This body slides along a gripper arm and guides the lifting column. Take x from the column's axis and z from the lift shaft's. Two 20 mm bars along the arm, at x = -25, z = -32 and 37, carry it on ball bushings 28 mm across. The 16 mm column and an 8 mm steady rod at x = 24 pass upright through plain bushes 18 and 10 mm across, 15 mm long. The lift shaft crosses at x = -16 with a 20 mm pinion, 17 mm wide; its front hub runs in a 14 mm bush, its rear hub in a 22 mm sleeve held by M3 screws 14 mm above and below. The lift stops against the body at z = -49 and 79. Side plates stand at x = -43 and 57. A belt pulls with 50 N at two M3 screws, x = 19 and 28, z = 28; an M8 cable mast stands on top at x = 25, 17.5 mm forward. The lift pushes with up to 100 N; 150 a year.

Bores on five axes, in two directions, must agree, or the column binds and the pinion loses its mesh. One block of aluminium 6061, milled in four set-ups, keeps them together. At 150 a year a casting would need a tool and still the same machining.

The body is 75 mm wide and 48 mm deep. Its top and bottom lie on the two lift stops, 128 mm apart, and the column's bushes sit at these ends, because the longest guide tilts least. Only the part round the column and the rod rises to full height; beside it the block ends 25 mm lower.

The 22 mm bore from the rear lets the 20 mm pinion in, and reaches just past the pinion's front face. A 14 mm bore continues to the front for the other hub's bush. A pocket of 28 x 40 mm, open to the right, takes out weight that the belt would have to accelerate. The left side clears its plate by 1 mm.

The part in FreeCAD (millimetres):

```python
"""Sled."""

import FreeCAD as App
import Part
from FreeCAD import Vector

FORE = Vector(0, -1, 0)
AFT = Vector(0, 1, 0)
DOWN = Vector(0, 0, -1)
UP = Vector(0, 0, 1)
PITCH = {2: 0.4, 2.5: 0.45, 3: 0.5, 4: 0.7, 5: 0.8, 6: 1, 8: 1.25, 10: 1.5}
LEAD_IN = 0.4
BELT_Z = 577
CLAMP_SCREW_X = (12, 21)
BUSH_L = 15
GUIDE_D = 8
COLUMN_X = -7
COLUMN_D = 16
STEADY_X = 17
SLED_X, SLED_Y, SLED_Z, SLED_TOP, TURRET_X, TURRET_TOP = (-49, 26), 24, 500, 603, -22, 628
ROMA_BARS = [(-32, 517), (-32, 586)]
SLED_BUSHING_D = 28
LIFT_MODULE = 1
LIFT_TEETH = 18
LIFT_W = 17
LIFT_SHAFT = (COLUMN_X - COLUMN_D / 2 + LIFT_MODULE - LIFT_MODULE * LIFT_TEETH / 2, 549)
MAST_AT = (18, -17.5)
MAST_D = 8
MAST_THREAD = 12


def on(way, level, points):
    """Places at points (x, z) or (x, y) of the plane across that way, each with the way it looks."""
    if way.y:
        return [(Vector(x, level, z), way) for x, z in points]
    return [(Vector(x, y, level), way) for x, y in points]


def about(centre, points):
    return [(centre[0] + a, centre[1] + b) for a, b in points]


def holes(places, d, depth):
    return [Part.makeCylinder(d / 2, depth, p, way * -1) for p, way in places]


def lead_ins(places, d):
    return [Part.makeCone(d / 2 + LEAD_IN, d / 2 - LEAD_IN, 2 * LEAD_IN, p, way * -1) for p, way in places]


def seats(places, d, depth):
    """Bores that fit, with a lead-in."""
    return lead_ins(places, d) + holes(places, d, depth)


def tapped(places, d, depth):
    """Blind threads; the core hole goes three pitches deeper."""
    pitch = PITCH[d]
    return holes(places, d, depth) + holes(places, d - pitch, depth + 3 * pitch)


SLEEVE_D = 22
LIFT_HUB = 12
SLEEVE_SCREWS = [(0, -14), (0, 14)]


def make_sled():
    """It runs on the arm's two bars; the column and the steady rod pass through it.
    Here x counts from the arm's middle and z from the bench: the column's axis lies at x = -7, the lift shaft's at z = 549."""
    left, right = SLED_X
    side = [(left, SLED_Z), (right, SLED_Z), (right, TURRET_TOP), (TURRET_X, TURRET_TOP), (TURRET_X, SLED_TOP), (left, SLED_TOP)]
    outline = Part.makePolygon([Vector(x, -SLED_Y, z) for x, z in side + side[:1]])
    sled = Part.Face(outline).extrude(Vector(0, 2 * SLED_Y, 0))
    corner = Vector(TURRET_X, 0, SLED_TOP)
    sled = sled.makeFillet(11, [e for e in sled.Edges if e.CenterOfMass.distanceToPoint(corner) < 0.01])

    window = Part.makeBox(56, 2 * SLED_Y, 40, Vector(right - 56 / 2, -SLED_Y, 544 - 40 / 2))
    window = window.makeFillet(11, [e for e in window.Edges if e.BoundBox.YLength > 1])
    sled = sled.cut(window)

    bars = on(AFT, SLED_Y, ROMA_BARS)
    sled = sled.cut(holes(bars, SLED_BUSHING_D, 2 * SLED_Y))
    sled = sled.cut(lead_ins(bars + on(FORE, -SLED_Y, ROMA_BARS), SLED_BUSHING_D))
    for x, d in ((COLUMN_X, COLUMN_D), (STEADY_X, GUIDE_D)):
        sled = sled.cut(holes(on(UP, TURRET_TOP, [(x, 0)]), d + 1, TURRET_TOP - SLED_Z))
        sled = sled.cut(seats(on(UP, TURRET_TOP, [(x, 0)]) + on(DOWN, SLED_Z, [(x, 0)]), d + 2, BUSH_L))
    sled = sled.cut(seats(on(FORE, -SLED_Y, [LIFT_SHAFT]), LIFT_HUB + 2, SLED_Y))
    sled = sled.cut(seats(on(AFT, SLED_Y, [LIFT_SHAFT]), SLEEVE_D, SLED_Y + LIFT_W / 2 + 0.1))
    screws = on(FORE, -SLED_Y, [(x, BELT_Z) for x in CLAMP_SCREW_X]) + on(AFT, SLED_Y, about(LIFT_SHAFT, SLEEVE_SCREWS))
    sled = sled.cut(tapped(screws, 3, 8))
    sled = sled.cut(tapped(on(UP, TURRET_TOP, [MAST_AT]), MAST_D, MAST_THREAD + 2))
    return sled


result = make_sled()
Part.show(result)
```
